- Passes the torque of a gearbox shaft into a moulded plastic wheel: 3 N m in steady use, 4.5 at peak, in both directions.
- Shaft: 10 mm, with two flats 8 mm apart over its last 18 mm; the flats end at a shoulder.
- A central screw pulls the wheel's 3 mm floor against the hub's outer end, and the hub against that shoulder.
- The wheel is glass-filled PP. It leaves a room 24 mm across and 18 mm deep, and its pocket will be shaped to suit the hub.
- Wet grass, soil and fertiliser.
- 40,000 a year, two to a mower.

If the shaft's flats bore on the plastic, 4.5 N m would press it with about 42 MPa, and it would creep. The hub has to spread that load. A hexagon 19 mm across flats, over the room's full 18 mm, brings the pressure on the wheel to about 5 MPa, and at 21.6 mm over its rounded corners it fits the room.

The section is the same along the whole length, which suits pressing from powder. At 40,000 a year, sintering forms the bore with its flats directly, where a turned part would need broaching. Stainless steel stands the wet.

The bore has 0.1 mm of play on the shaft, so the hub slides on by hand. The corners have a 1 mm radius, to spare the plastic a sharp notch.

The hub is 18.3 mm long, 0.3 mm more than the shaft's flats. A hub of just 18 mm leaves nothing for tolerance: if it comes out 0.1 mm short, the wheel's floor lands on the shaft's end, and the screw leaves the hub loose by that 0.1 mm instead of pulling it against the shoulder. The length is held to ±0.15 mm, so that even the shortest hub, at 18.15 mm, stands proud of flats that are 0.1 mm too long. The wheel sits 0.3 mm further out.

The screw's lock washer, 10 mm across, lies almost wholly over the hub's bore, and alone would bend the plastic floor into the gap before the shaft's end. A plain washer under it, 15 mm across and 1.2 mm thick, is asked of the wheel's designer; it presses the floor onto the hub all round.

CAD program (CadQuery, mm):

```python
"""Wheel hub. Hexagon that spreads the shaft's torque into the plastic wheel."""

import math
import cadquery as cq

HUB_FLATS, HUB_LENGTH = 19, 18.3  # 0.3 longer than the shaft's flats, so that the screw clamps the hub
SHAFT_D, SHAFT_FLATS = 10, 8


def shaft_end(length, play=0.0):
    """The gearbox shaft's section, with its two flats."""
    flats = cq.Workplane("XY").rect(SHAFT_FLATS + play, 20).extrude(length)
    return cq.Workplane("XY").circle((SHAFT_D + play) / 2).extrude(length).intersect(flats)


hub = (
    cq.Workplane("XY")
    .polygon(6, 2 * HUB_FLATS / math.sqrt(3))
    .extrude(HUB_LENGTH)
    .edges("|Z")
    .fillet(1)
    .cut(shaft_end(HUB_LENGTH, 0.1))
)

result = hub
```
